- Inside a foam cutter's left column, this part holds the outer bearing of the lift's driven pulley.
- Datum: the shaft axis. The column's front plate has its inner face 73 before it, the rear wall's inner face is 115 behind it, and the cap's underside is 114 above it. A hatch opening in the rear wall, 220 wide, lies behind this part and reaches from far below up to 70 above the axis.
- The bearing sits in a separate plate, 130 x 130 x 20, with four M12 threads on a 102 square. That plate must be shifted up to 1.5 any way, to bring the shaft into line with the gearbox.
- The shaft goes in from the outer side with its couplings fitted, the largest 104 in diameter.
- Load: at the drive's peak one belt pulls 4.7 kN, and this bearing takes two thirds of it, 3.2 kN, besides the belt's pretension.
- 40 a year; dry, dusty hall.

A plate across the column can be welded to the front plate and the cap along its whole edges, but to the rear wall only in the top 44 mm, above the hatch opening. So I count on the front plate alone for the bearing load. It measures 188 x 190 mm, which fills the column's depth and reaches from the cap to 76 mm below the shaft.

The 110 mm hole lets the 104 mm couplings through, so the shaft can be assembled on the bench. The four bolt holes are 15 mm for M12, which gives the bearing plate its 1.5 mm of shift. Washers cover them, and the clamped bolts hold the setting.

I take 15 mm S235. With a 2.5 mm washer, an M12 x 35 bolt still has 17.5 mm of thread in the bearing plate. Shear at the front edge is negligible: 3200 / (15 x 190) = 1.1 MPa. So is bending there: 3200 x 73 x 6 / (15 x 190²) = 2.6 MPa.

The plate is laser-cut and its bolt holes are drilled in a jig. No bearing seat is needed here, so nothing has to be bored after welding.

The model, in OpenSCAD:

```openscad
// Drive bulkhead.
//
// The origin is the middle of the plate's outer face; x runs to the rear wall, y up and z into the machine.
// The shaft axis lies at x = -21, y = -19.

$fn = 96;

HEIGHT = 2400;
COLUMN_D = 200;
FRONT_T = 8;
COLUMN_T = 4;
CAP_T = 6;
TOP_FLOAT = 3;
SHAFT_Y = 81;
SHAFT_Z = 2280;
SHAFT_HOLE = 110;
BULKHEAD = [COLUMN_D - FRONT_T - COLUMN_T, 190, 15];
UCF_E = 102;  // bolt spacing

module grid(across, up) {
    for (x = [-across / 2, across / 2], y = [-up / 2, up / 2])
        translate([x, y]) children();
}

BULKHEAD_AT = [FRONT_T + BULKHEAD[0] / 2, HEIGHT - CAP_T - BULKHEAD[1] / 2];
bolt_hole = 12 + TOP_FLOAT;

linear_extrude(height = BULKHEAD[2])
    difference() {
        square([BULKHEAD[0], BULKHEAD[1]], center = true);
        translate([SHAFT_Y, SHAFT_Z] - BULKHEAD_AT) {
            circle(d = SHAFT_HOLE);
            grid(UCF_E, UCF_E) circle(d = bolt_hole);
        }
    }
```
